- Locks a robot tool into its wrist mount and releases it when a thumb presses it toward the centre. 1,000 a year.
- Datum: centre of the wrist mount's lower rim; z toward the tool, thumb at -y.
- Guide in the tool: slot 14.2 wide, ending at y -10.5, with ledges at z 12.8 that are 24.4 wide over y -25.6 to -14. A plate closes it at z 16.
- Catch on the mount: edge at y -22, underside at z 6.8, sloping up by 7° over the last 2.6 mm toward the edge. Its top is at z 8.8, with the edge bevelled 0.9 mm back and 1.3 mm down as a lead-in. The latch must push itself back over it as the tool goes in.
- Room below: window 13.2 wide, y -26.4 to -11.8; wrist face at z 2.4.
- Return spring: Ø5, on the line z 12.5, bearing on the tool at y -6, fitted length 17.
- Stroke 2.5 mm. The mount's outside wall is at y -35.5; the button passes it in a notch 14.8 wide, open upward from z 8.4.
- Pull from the tool: up to 1 kN along z. Greased, often operated.

Button, slide and nose are one piece, so nothing can work loose between thumb and catch. It is milled from 420 stainless and hardened, because nose and catch rub at every change.

Wings 24 mm wide and 8 mm long hang on the ledges. At 1 kN they press with about 13 MPa. A 12 × 5 mm stem carries the nose; with the pull some 4 mm off its centre, it sees about 100 MPa.

The nose reaches 1.8 mm under the catch, so the 2.5 mm stroke clears it by 0.7 mm. Its top has the catch's 7° slope, and the spring therefore draws the tool tight. The load pushes back with only tan 7° = 0.12 of itself, which two greased faces at a friction of 0.1 each can hold. A 30° lead-in below drives the latch back during fitting.

The spring sits in a 10 mm deep bore, and the button stands 4.5 mm out of the wall.

The model, in build123d:

```python
"""Latch."""

import math
from build123d import *

SMALL_R = 1.6
CUP_FLOOR = 6.8
CATCH_Y = -22
WEDGE, WEDGE_L = 7, 2.6  # the slope on which the latch draws the tool down, and its length under the catch
BUTTON_W = 14
BUTTON_Y = -40
BUTTON_Z = 9
LATCH_TOP = 15.9
LATCH_TAIL = -13
LATCH_CHAMFER = 0.5
WING_W = 24
WING_Y0 = -25
WING_Y1 = -17
WING_Z = 12.8
STEM_W, STEM_Y0, STEM_Y1, NOSE_Y, NOSE_Z, NOSE_LEAD, NOSE_ANGLE = 12, -21.2, -16.2, -23.8, 2.7, 3.8, 30
LATCH_SPRING_D = 5
LATCH_SPRING_Y = -23
LATCH_SPRING_Z = 12.5


def corners(builder, hollow=False):
    """The sharp corners of a sketch: those that stand out, or the hollow ones."""
    found = []
    for face in builder.faces():
        for vertex in face.vertices():
            at = Vector(vertex)
            ways = [e.tangent_at(t) * (1 - 2 * t) for e in face.edges() for t in (0, 1) if (e.position_at(t) - at).length < 1e-5]
            between = ways[0] + ways[1]
            if between.length > 0.02 and face.is_inside(at + between.normalized() * 0.05) != hollow:
                found.append(vertex)
    return found


def turned(*profile):
    """A solid of revolution about z from (diameter, height) corners."""
    return Solid.revolve(Face(Wire.make_polygon([(d / 2, 0, z) for d, z in profile])), 360, Axis.Z)


class Bore(BasePartObject):
    """A stepped hole down from the current locations: (diameter, depth) corners from its mouth to its end."""

    def __init__(self, *steps):
        super().__init__(turned((0, 0), *[(d, -z) for d, z in steps], *([(0, -steps[-1][1])] if steps[-1][0] else [])), mode=Mode.SUBTRACT)


def plain(d, depth):
    return (d, 0), (d, depth)


def facing(origin, way):
    """The place on a face whose outward normal is way."""
    return Plane(origin, z_dir=way).location


def wedge_z(y):
    """The slope that the catch and the latch's nose share."""
    return CUP_FLOOR + (y - CATCH_Y + WEDGE_L) * math.tan(math.radians(WEDGE))


with BuildPart() as latch:
    with BuildSketch(Plane.XY.offset(BUTTON_Z)) as slide:
        with Locations((0, BUTTON_Y)):
            RectangleRounded(BUTTON_W, LATCH_TAIL - BUTTON_Y, 2, align=(Align.CENTER, Align.MIN))
    extrude(amount=LATCH_TOP - BUTTON_Z)
    with BuildSketch(Plane.XY.offset(WING_Z)) as wings:
        add(slide.sketch_local)
        with Locations((0, WING_Y0)):
            RectangleRounded(WING_W, WING_Y1 - WING_Y0, SMALL_R + 0.2, align=(Align.CENTER, Align.MIN))
        fillet(corners(wings, hollow=True), SMALL_R)
    extrude(amount=LATCH_TOP - WING_Z)
    levels = latch.edges().group_by(Axis.Z)
    chamfer(levels[0] + levels[-1], LATCH_CHAMFER)
    with BuildSketch(Plane.YZ):  # stem and nose, with the wedge above and the lead-in below
        Polygon((STEM_Y1, NOSE_Z), (STEM_Y1, BUTTON_Z + 1), (STEM_Y0, BUTTON_Z + 1), (STEM_Y0, wedge_z(STEM_Y0)), (NOSE_Y, wedge_z(NOSE_Y)), (NOSE_Y, NOSE_Z + NOSE_LEAD),
                (NOSE_Y + NOSE_LEAD * math.tan(math.radians(NOSE_ANGLE)), NOSE_Z), align=None)
    extrude(amount=STEM_W / 2, both=True)
    with Locations(facing((0, LATCH_TAIL, LATCH_SPRING_Z), (0, 1, 0))):
        Bore(*plain(LATCH_SPRING_D + 0.3, LATCH_TAIL - LATCH_SPRING_Y))

result = latch.part
```
